Two cable receptacles face forward on top of a servo motor, and this part carries them and leads their wires down into the motor. With x across, y back from its front face and z up from its foot, each receptacle is centred at x = ±17.9, z = 18, with a 31 mm square flange, M2.5 screws 24.6 mm apart and a 23.7 mm body 8 mm deep; bare 3.8 mm contacts at up to 460 V, 3.5 mm off its centre in both x and z, end at y = 9.5 and need 3 mm of air to this part. The motor's flat top, recessed 0.4 mm between four corner lands for a 0.5 mm gasket under the foot, has a lead window within x = ±23, y = 13.5 to 25.5, a 6-32 thread at (0, 4.8) and M3 threads at (±31.4, 26). Wires of 1.9 mm bend at a 5.8 mm radius, nothing may rise above z = 45, dust stays out, only cable handling loads it, and 12,000 are made a year.

The wires need a room that is closed but for the foot and the two receptacles. Die casting in A380 gives that with one core drawn downward; foot and front are then milled flat.

- **Front block:** 67.8 mm wide, 33.5 high and 11 thick, so the holes of the outer receptacle screws get 6.8 mm of thread in solid metal. Shallow recesses, 0.4 mm deep, take sealing rings, while the flanges' corners bear on bare metal and are earthed.
- **Hood:** it runs back to y = 27, which lets the wires rise from the window and turn forward at their bend radius.
- **Air to the contacts:** side pockets run on to y = 13.5 at the foot. After draft, the outer phase contact keeps 3.5 mm.
- **Middle pillar:** it backs the inner receptacle screws, so their holes stay blind and dust-tight. A channel in it passes the long front screw, whose seat is sunk 1.6 mm in the top. This screw's hole opens into the room, so a soft aluminium sealing washer, 7 mm across and 0.5 mm thick, goes under its head.
- **Foot plate:** 2.2 mm thick, for the two rear M3 screws.

The model, in CadQuery:

```python
"""Connector housing."""

import math
import cadquery as cq

DRAFT_IN = 3
STOCK = 0.5  # on the faces that are machined
UNC6, UNC6_PITCH, UNC6_DRILL, UNC6_CLEAR = 3.5, 0.794, 2.7, 3.9  # 6-32 UNC
M3_CLEAR = 3.4
TAPS = {2.5: (0.45, 2.05), 3: (0.5, 2.5), UNC6: (UNC6_PITCH, UNC6_DRILL), 5: (0.8, 4.2)}  # pitch, drill
DRILL_POINT = 140
GASKET_GAP = 0.4
BLOCK_W = 67.8
BLOCK_T = 11
BLOCK_H = 33.5
BLOCK_R = 3.5
BLOCK_DRAFT = 1
PLATE_W, PLATE_L, PLATE_T = 69.4, 29.5, 2.2
HOOD_HALF, HOOD_L, HOOD_H, HOOD_R, HOOD_WALL, FRONT_WALL = 26.8, 27, 30, 13, 2.5, 5
WING_HALF, WING_H, PILLAR_HALF, PILLAR_BACK = 27.8, 28.3, 8.9, 10
PLATE_SCREW_X, PLATE_SCREW_Y = 31.4, 26
TOP_SCREW_Y = 4.8
TOP_SEAT_D = 7.6
TOP_SEAT_DEPTH = 1.6
TOP_HOLE_DEPTH = 8
SOCKET_X, SOCKET_Z = 17.9, 18
SOCKET_HOLES = 24.6
SOCKET_HOLE = 24
SOCKET_RECESS_D = 29
CONTACT_TAIL = 9.5
WING_BACK = CONTACT_TAIL + 4  # the wings keep the earthed casting clear of the contacts' bare tails, to IEC 60664-1


def tan(degrees):
    return math.tan(math.radians(degrees))


def drafted(half, front, back, z_wide, z_narrow, degrees, radius=0, rounded=None):
    """A rectangle at z_wide, narrowing by its draft toward z_narrow; its rounded corners keep their centres."""
    sections = []
    for z in (z_wide, z_narrow):
        by = abs(z - z_wide) * tan(degrees)
        section = cq.Sketch().push([(0, (front + back) / 2)]).rect(2 * (half - by), back - front - 2 * by).reset()
        if radius:
            section = section.vertices(rounded).fillet(radius - by).reset()
        sections.append(section.moved(cq.Location((0, 0, z))))
    return cq.Workplane("XY").placeSketch(*sections).loft(ruled=True)


def drill_depth(d, thread):
    """How deep the tap drill runs at full size under a blind thread."""
    return round(thread + 2.5 * TAPS[d][0], 1)


def blind_hole(d, depth, thread_d=0, thread=0):
    """A drilled hole down from z = 0 with the drill's point; a thread or reamed seat widens its upper part."""
    mouth = [(thread_d / 2, 0), (thread_d / 2, -thread), (d / 2, -thread)] if thread else [(d / 2, 0)]
    profile = [(0, 0), *mouth, (d / 2, -depth), (0, -depth - d / 2 / tan(DRILL_POINT / 2))]
    return cq.Workplane("XZ").polyline(profile).close().revolve(360, (0, 0), (0, 1)).val()


def tapped(d, thread):
    return blind_hole(TAPS[d][1], drill_depth(d, thread), d, thread)


SOCKETS = [(side * SOCKET_X, SOCKET_Z) for side in (-1, 1)]
SOCKET_SCREWS = [(side * SOCKET_X + u * SOCKET_HOLES / 2, SOCKET_Z + v * SOCKET_HOLES / 2) for side in (-1, 1) for u in (-1, 1) for v in (-1, 1)]
SOCKET_THREAD, SOCKET_HOLE_DEPTH = 6.8, 8.3
BLOCK_SCREWS = [(side * PLATE_SCREW_X, PLATE_SCREW_Y) for side in (1, -1)]


def hood(half, front, back, height, radius, edge, degrees):
    """A body with a rounded back, drafted from the foot of the connector housing."""
    lean = (height + STOCK) * tan(degrees)
    return (
        drafted(half, front, back, -STOCK, height, degrees)
        .faces(">Z").edges(">Y").fillet(radius)
        .edges().filter(lambda e: abs(e.Center().x) > half - lean - 0.1 and e.Center().z > 0)
        .fillet(edge)
    )


def block_casting():
    half, lean = BLOCK_W / 2, BLOCK_H * tan(BLOCK_DRAFT)
    block = (
        drafted(half + lean / 2, -STOCK - lean / 2, BLOCK_T + lean, -STOCK, BLOCK_H, BLOCK_DRAFT)
        .faces(">Z").edges("|Y").fillet(BLOCK_R)
        .faces(">Y").edges("not <Z").fillet(1)
        .union(drafted(PLATE_W / 2, -0.3, PLATE_L, -STOCK, PLATE_T, DRAFT_IN, 3, ">Y"))
    )

    # the hood, with a step over the wings
    step = cq.selectors.BoxSelector(
        (-HOOD_HALF - 0.5, WING_BACK, -1),
        (HOOD_HALF + 0.5, WING_BACK + HOOD_WALL + 1, HOOD_H + 1),
        boundingbox=True,
    )
    roof = (
        hood(HOOD_HALF, FRONT_WALL + 1, HOOD_L, HOOD_H, HOOD_R, 3, BLOCK_DRAFT)
        .union(hood(WING_HALF + HOOD_WALL, FRONT_WALL, WING_BACK + HOOD_WALL, WING_H + HOOD_WALL, 3, 2, BLOCK_DRAFT))
        .edges(step).fillet(0.8)
    )

    def at_foot(e):
        c = e.Center()
        return abs(c.z - PLATE_T) < 0.01 and abs(c.x) < WING_HALF + HOOD_WALL + 0.1 and BLOCK_T + 1 < c.y < HOOD_L + 0.1

    block = block.union(roof).edges().filter(at_foot).fillet(0.8)

    # the room for the leads
    room = hood(HOOD_HALF - HOOD_WALL + 0.2, FRONT_WALL - 0.6, HOOD_L - HOOD_WALL + 0.2, HOOD_H - HOOD_WALL, HOOD_R - HOOD_WALL, 1.2, 2)
    wings = drafted(WING_HALF, FRONT_WALL - 0.6, WING_BACK, -STOCK, WING_H, 2, 2).faces(">Z").edges().fillet(0.8)
    # a pillar keeps the inner receptacle screws' holes blind, and takes the long screw in its channel
    pillar = drafted(PILLAR_HALF, 2, PILLAR_BACK, HOOD_H - 1, -STOCK, 2, 2, ">Y")
    channel = (
        drafted(3.1, TOP_SCREW_Y - 3, HOOD_L / 2, -STOCK, HOOD_H - HOOD_WALL - 1, 2, 3, "<Y")
        .faces(">Z").edges().fillet(0.8)
    )
    return block.cut(room).cut(wings).union(pillar).cut(channel)


socket_screw = tapped(2.5, SOCKET_THREAD)
top_hole = blind_hole(UNC6_CLEAR, TOP_HOLE_DEPTH)

block = block_casting().intersect(
    cq.Workplane("XY").box(2 * BLOCK_W, 2 * BLOCK_W, 2 * BLOCK_W, centered=(True, False, False))
)
block = (
    block.copyWorkplane(cq.Workplane("XZ"))
    .pushPoints(SOCKETS).circle(SOCKET_HOLE / 2).cutBlind(-SOCKET_HOLE_DEPTH)
    # the flange's corners bear on bare metal round it
    .copyWorkplane(cq.Workplane("XZ"))
    .pushPoints(SOCKETS).circle(SOCKET_RECESS_D / 2).cutBlind(-GASKET_GAP)
    .copyWorkplane(cq.Workplane("XZ"))
    .pushPoints(SOCKET_SCREWS).cutEach(lambda loc: socket_screw.moved(loc), True)
)
block = (
    block.cut(cq.Workplane(obj=top_hole).translate((0, TOP_SCREW_Y, BLOCK_H)))
    .copyWorkplane(cq.Workplane("XY", origin=(0, TOP_SCREW_Y, BLOCK_H)))
    .circle(TOP_SEAT_D / 2).cutBlind(-TOP_SEAT_DEPTH)
    .copyWorkplane(cq.Workplane("XY"))
    .pushPoints(BLOCK_SCREWS).circle(M3_CLEAR / 2).cutBlind(PLATE_T + 0.5)
)

result = block
```
